In a set of toy robots, two axles run in plain holes in thin steel plates. This part sits on the axle outside a plate and stops the axle from sliding through.

- Datum: the plate's outer face. Its hole is 2.2 mm across.
- The axle is steel, 1.97 to 2.02 mm before 5 µm of plating. It is knurled from 2.4 mm outwards and smooth before that. On one axle the knurl runs almost to the end; on the other it stops at 4.4 mm, and the rest is smooth.
- The child slides the part on by hand and leaves 0.4 mm to the plate. It then stays put and turns with the axle, at up to 670 rpm.
- The next part on the axle begins 9.2 mm out at the nearest.
- Side load: 0.85 N, when a robot lies on its side.
- Each set has three, so 300,000 a year.

The part only has to grip the axle and rub lightly on steel. HDPE slides well and gives enough to be pushed on by hand, and injection moulding suits the number.

It is a plain collar, 4.8 mm across and 4 mm long. The end towards the plate opens at 2.45 mm for an easy start, so a ring from there out to 4.8 mm bears on the steel, well outside the 2.2 mm hole. A 2.05 mm guide follows. The last 2 mm narrows to 1.92 mm, and with 0.4 mm left to the plate this land begins exactly where the knurl does.

The outside has 1° of draft, and the far edge is rounded by 0.5 mm, so the child can see which end goes outwards. A ring gate at that end fills the collar evenly round its bore.

The model, in build123d:

```python
"""Bush. Its end towards the plate lies on z = 0, 0.4 mm from the plate's outer face, and z points outwards."""

import math
from build123d import *

PRESS_BORE, GUIDE_BORE = 1.92, 2.05  # a hub slides on over its guide and is tight only on a short land at its end
GRIP = 2
LEAD_IN = 0.3
DRAFT = 1
SLOPE = math.tan(math.radians(DRAFT))
BUSH_D, BUSH_L = 4.8, 4


def half_section(*points):
    """The (radius, z) outline of a round feature."""
    with BuildSketch(Plane.XZ) as section:
        Polygon(*points, align=None)
    return section.sketch


def boss(d, root, tip):
    """The section of a drafted hub, d across at z = root."""
    return half_section((0, root), (d / 2, root), (d / 2 - abs(tip - root) * SLOPE, tip), (0, tip))


def press_bore(mouth, end, grip=GRIP):
    """The section of a bore for a pushed-in shaft: lead-in, guide, and the land that grips."""
    inward = math.copysign(1, end - mouth)
    land, guide, tight = end - inward * grip, GUIDE_BORE / 2, PRESS_BORE / 2
    return half_section((0, mouth), (guide + 0.2, mouth), (guide, mouth + inward * LEAD_IN), (guide, land - inward * LEAD_IN), (tight, land), (tight, end), (0, end))


with BuildPart() as bush:
    revolve(boss(BUSH_D, 0, BUSH_L), Axis.Z)
    fillet(bush.edges().group_by(Axis.Z)[-1], 0.5)
    revolve(press_bore(0, BUSH_L), Axis.Z, mode=Mode.SUBTRACT)

result = bush.part
```
